Tools are bolted to this part, the rolling end of a welding robot's wrist. A torch cable runs through it. Distances are from the front face of its bearing, toward the tool.

- Tool face at 21 mm, to ISO 9409-1-63-4-M6: 80 mm outside, four M6 and a 6 H7 pin hole on a 63 mm circle. The centre may be open.
- Bearing inner ring: 60 mm bore, from −13 to 0 mm, to be clamped.
- Ring gear behind it: a 60 mm spigot reaching 2 mm into the ring, six M3 screws on a 53 mm circle.
- A fixed cover round it ends at 13 mm; its 72 mm seal lip runs between 4 and 11 mm.
- A fixed tube inside, 45 mm, ends at 20.5 mm; a 45 x 52 x 4 seal must close the gap to it.
- 6 kg load, 10 N m tipping, 15 N m peak twist, and collisions.
- Yearly: 800.

The tool will sometimes hit something, and the threads sit in thin walls. I take 42CrMo4, turned from hollow bar and blackened.

The bore is 46 mm, which leaves 0.5 mm round the fixed tube. The journal fills the ring's 60 mm bore, so its wall is 7 mm, enough for the gear's M3 threads with 2 mm on either side. It stops at −10.7 mm. The gear's spigot reaches to −11 mm, so 0.3 mm stays open and the screws pull gear and flange together on the ring, not on each other. A 68 mm shoulder takes the other side of the ring.

Next comes a 72 mm running surface for the outer seal. At 14 mm the part widens to the 80 mm tool rim, 1 mm clear of the cover. The inner seal lies in a 52 mm recess, 4 mm deep, in the tool face. The M6 holes are blind, so grease cannot leave through them.

The model, in build123d:

```python
"""Tool flange."""

import math
from typing import NamedTuple
from build123d import *

FLANGE_X = 100
LEAD = 0.5  # lead-in of seats and spigots
REAM_OVER = 0.55  # a reamed hole is drilled so much deeper
PLAY = 0.04  # taken off a spigot
NIP = 0.01  # interference of a bearing ring in its seat or on its journal
STAND_OFF = 0.3  # left between two pieces that clamp a bearing ring, so that they always bear on the ring
PIPE = 13.157  # 1/4 pipe thread; this part has none
PITCH = {3: 0.5, 4: 0.7, 5: 0.8, 6: 1, 8: 1.25, 10: 1.5, 12: 1.75, PIPE: 1.337, 14: 1, 16: 1, 20: 1.5, 24: 1.5, 25: 1.5, 50: 1.5}
CLEARANCE = {3: 3.4, 4: 4.5, 5: 5.5, 6: 6.6, 8: 9, 10: 11, 12: 13.5}


def top(z, x=0, y=0):
    return Pos(x, y, z)


def front(x, y=0, z=0):
    return Plane((x, y, z), (0, 1, 0), (1, 0, 0)).location


def back(x, y=0, z=0):
    return Plane((x, y, z), (0, 1, 0), (-1, 0, 0)).location


def polar(radius, angle, x=0, y=0):
    return x + radius * math.cos(math.radians(angle)), y + radius * math.sin(math.radians(angle))


def circle_of(at, pcd, angles, start=0):
    """Places on a pitch circle: so many at even steps, or at the angles listed."""
    angles = [k * 360 / angles for k in range(angles)] if isinstance(angles, int) else angles
    return [at * Pos(*polar(pcd / 2, start + a)) for a in angles]


def heading_at(a, p, b):
    """The direction at p of the arc through three points."""
    return ((b - p).normalized() * (p - a).length + (p - a).normalized() * (b - p).length).normalized()


def arcs_meet(a, s, b, t):
    """Where two tangent arcs meet that leave a along s and reach b along t, and their direction there."""
    along, bent = (b - a).dot(s + t), 2 * (1 - s.dot(t))
    reach = (b - a).length ** 2 / (along + math.sqrt(along ** 2 + bent * (b - a).length ** 2))
    return (a + b + (s - t) * reach) / 2, (b - a - (s + t) * reach).normalized()


def flowing(points, inset):
    """Tangent arcs through the points, two between each pair."""
    points = [Vector(p) for p in points]
    after = points[1:] + points[:1]
    ways = [heading_at(a, p, b) for a, p, b in zip(points[-1:] + points, points, after)]
    edges, inward = [], lambda p, way: p + Vector(-way.Y, way.X) * inset
    for a, b, s, t in zip(points, after, ways, ways[1:] + ways[:1]):
        joint, way = arcs_meet(a, s, b, t)
        edges += [Edge.make_tangent_arc(inward(a, s), s, inward(joint, way)), Edge.make_tangent_arc(inward(joint, way), way, inward(b, t))]
    return edges


def taut(circles, inset):
    """Arcs and tangents round the circles; a negative radius makes a hollow."""
    centres, radii = [Vector(u, v) for u, v, _ in circles], [r - inset for _, _, r in circles]
    if len(circles) == 1:
        return [Edge.make_circle(radii[0], Plane(centres[0]))]
    edges, pairs = [], list(zip(centres, radii, centres[1:] + centres[:1], radii[1:] + radii[:1]))
    normals = [math.degrees(math.atan2((b - a).Y, (b - a).X) - math.acos((r - s) / (b - a).length)) for a, r, b, s in pairs]
    for (a, r, b, s), come, go in zip(pairs, normals[-1:] + normals, normals):
        sweep = (go - come) % 360 - (360 if r < 0 else 0)
        arc = [a + Vector(*polar(r, come + sweep * f)) for f in (0, 0.5, 1)]
        edges += [Edge.make_three_point_arc(*arc), Edge.make_line(arc[2], b + Vector(*polar(s, go)))]
    return edges


def outline(shape, inset=0.0):
    """A face, drawn anticlockwise through points (u, v) or round circles (u, v, radius)."""
    return Face(Wire((flowing if len(shape[0]) == 2 else taut)(shape, inset)))


def broken(steps, edge=LEAD):
    """A turned outline of (diameter, z), anticlockwise, with a chamfer on each square outside corner."""
    points, out = [Vector(d / 2, z) for d, z in steps], []
    for a, p, b in zip(points[-1:] + points, points, points[1:] + points[:1]):
        come, go = p - a, b - p
        size = min(edge, 0.4 * come.length, 0.4 * go.length)
        out += [p - come.normalized() * size, p + go.normalized() * size] if p.X > 0 and come.normalized().cross(go.normalized()).Z > 0.99 else [p]
    return [(round(2 * p.X, 3), round(p.Y, 3)) for p in out]


def section(steps):
    """The half section of a round piece, from (diameter, z), to revolve about Z."""
    return Face(Wire.make_polygon([(d / 2, 0, z) for d, z in steps]))


def round_body(at, steps):
    """A solid of revolution on a face, from its (diameter, z) steps."""
    return Solid.revolve(section([(0, steps[0][1]), *[s for s in steps if s[0]], (0, steps[-1][1])]), 360, Axis.Z).moved(at)


class Seat(NamedTuple):
    """A round seat or spot face, cut down to the floor `at`; `fit` seats are finished to H7 and get a lead-in at their mouth."""
    name: str
    at: Location
    d: float
    height: float
    fit: bool = False

    def solids(self):
        mouth = [(self.d, self.height - LEAD), (self.d + 2 * LEAD, self.height)] if self.fit else [(self.d, self.height)]
        return [round_body(self.at, [(self.d, 0), *mouth])]


class Flat(NamedTuple):
    """A face milled down to `at`, inside an outline."""
    name: str
    at: Location
    shape: list
    height: float

    def solids(self):
        return [Solid.extrude(outline(self.shape), (0, 0, self.height)).moved(self.at)]


class Holes(NamedTuple):
    """Holes that are drilled, tapped or reamed to a depth below each of their places."""
    name: str
    places: list
    d: float
    depth: float
    kind: str = "drill"
    point: float = 140

    def drill(self):
        """Size and depth of the drilling."""
        if self.kind == "tap":
            return round(round((self.d - PITCH[self.d]) * 20) / 20, 2), self.depth + 2 * PITCH[self.d]
        return (self.d - 0.2, self.depth + REAM_OVER) if self.kind == "ream" else (self.d, self.depth)

    def solids(self):
        d, depth = self.drill()
        steps = [(0, -depth - d / 2 * math.tan(math.radians(90 - self.point / 2))), (d, -depth), *([(d, -self.depth), (self.d, -self.depth)] if d != self.d else []), (self.d, 0)]
        return [round_body(at, steps) for at in self.places]


class Screws(NamedTuple):
    """A set of screws: their places are the seats of the heads, and they clamp `grip` before their thread begins."""
    d: int
    length: int
    grip: float
    places: list
    head: str = "ISO4762"
    grade: str = ""

    def mouths(self):
        return [at * Pos(0, 0, -self.grip) for at in self.places]

    def tapped(self, name):
        return Holes(name, self.mouths(), self.d, self.length - self.grip + 1.5 * PITCH[self.d] + 0.2, "tap")

    def cleared(self, name):
        return Holes(name, self.places, CLEARANCE[self.d], self.grip + 0.5)

    def spot_faces(self, name, d, height):
        return [Seat(name, at, d, height) for at in self.places]

    def on_washers(self, t):
        """The same set with a washer under each head."""
        return self._replace(grip=self.grip + t, places=[at * Pos(0, 0, t) for at in self.places])

    def seen_from(self, at):
        """The same set in the coordinates of a piece that stands at `at`."""
        return self._replace(places=[at.inverse() * p for p in self.places])

    def points(self, at):
        return [(p.position.X, p.position.Y) for p in self.seen_from(at).places]


def machine(cuts):
    """Takes the features off the part that is being built."""
    for flat in [cut for cut in cuts if isinstance(cut, Flat)]:
        add(flat.solids(), mode=Mode.SUBTRACT)
    for kind in (Seat, Holes):
        if tools := [solid for cut in cuts if isinstance(cut, kind) for solid in cut.solids()]:
            add(tools, mode=Mode.SUBTRACT)


WRIST_FRONT = 79
WRIST_BORE = 46
J6_BEARING = (60, 90, 13)
J6_SEAL = (72, 86, 7)
J6_INNER_SEAL = (45, 52, 4)
J6_BEARING_X = WRIST_FRONT - J6_BEARING[2]
J6_GEAR_FACE = 7
J6_COVER_T, FLANGE_D, FLANGE_PCD = 13, 80, 63  # tool face after ISO 9409-1-63-4-M6, with the bore opened for the torch cable
J6_GEAR_SCREWS = Screws(3, 16, J6_GEAR_FACE + 2 + STAND_OFF, circle_of(back(J6_BEARING_X - J6_GEAR_FACE), 53, 6))
ADAPTER_SCREWS = Screws(6, 20, 12, circle_of(front(FLANGE_X + 12), FLANGE_PCD, 4, 45))
DOWEL = front(FLANGE_X, 0, FLANGE_PCD / 2)
J6_FACE = front(WRIST_FRONT)
BACKLASH = 0.04


def flank(module, teeth, radius, shift=0.0, backlash=BACKLASH):
    """Half the angle of an involute tooth at a radius."""
    involute, base = lambda a: math.tan(a) - a, module * teeth / 2 * math.cos(math.radians(20))
    return math.degrees((math.pi / 2 + 2 * shift * math.tan(math.radians(20)) - backlash) / teeth + involute(math.radians(20)) - involute(math.acos(min(1, base / radius))))


def tooth_gaps(module, teeth):
    """The gaps of a spur gear that has a tooth on X."""
    pitch, half = module * teeth / 2, 180 / teeth
    radii = [max(pitch - module, pitch * math.cos(math.radians(20))), pitch, pitch + 1.1 * module]
    low, high = [[Vector(*polar(r, half + side * (half - flank(module, teeth, r)))) for r in radii] for side in (-1, 1)]
    root = Edge.make_three_point_arc(high[0], polar(pitch - 1.25 * module, half), low[0])
    rim = Edge.make_three_point_arc(low[2], polar(radii[2], half), high[2])
    gap = Face(Wire([Edge.make_three_point_arc(*low), rim, Edge.make_three_point_arc(*high[::-1]), root]))
    return [gap.rotate(Axis.Z, 2 * half * k) for k in range(teeth)]


FLANGE_FACE = FLANGE_X - WRIST_FRONT
JOURNAL_END, INNER_SEAL_Z = 2 + STAND_OFF - J6_BEARING[2], FLANGE_FACE - J6_INNER_SEAL[2]
TOOL_FLANGE = broken([(WRIST_BORE, JOURNAL_END), (J6_BEARING[0] + NIP, JOURNAL_END), (J6_BEARING[0] + NIP, 0), (68, 0), (68, 2), (J6_SEAL[0], 2), (J6_SEAL[0], J6_COVER_T + 1),
                      (FLANGE_D - PLAY, J6_COVER_T + 1), (FLANGE_D - PLAY, FLANGE_FACE), (J6_INNER_SEAL[1], FLANGE_FACE), (J6_INNER_SEAL[1], INNER_SEAL_Z), (WRIST_BORE, INNER_SEAL_Z)])
TOOL_FLANGE_CUTS = [ADAPTER_SCREWS.seen_from(J6_FACE).tapped("tool screws"), Holes("dowel hole", [J6_FACE.inverse() * DOWEL], 6, 6, "ream"), J6_GEAR_SCREWS.seen_from(J6_FACE).tapped("ring gear")]
profile = TOOL_FLANGE
cuts = TOOL_FLANGE_CUTS
gear = None
groove = None

with BuildPart() as piece:
    revolve(section(profile), Axis.Z)
    if groove:
        d, z0, z1 = groove
        revolve(section([(d, z0), (2 * d, z0), (2 * d, z1), (d, z1)]), Axis.Z, mode=Mode.SUBTRACT)
    if gear:
        module, teeth, z0, z1 = gear
        add([Solid.extrude(gap, (0, 0, z1 - z0)).moved(top(z0)) for gap in tooth_gaps(module, teeth)], mode=Mode.SUBTRACT)
    machine(cuts)

result = piece.part
```
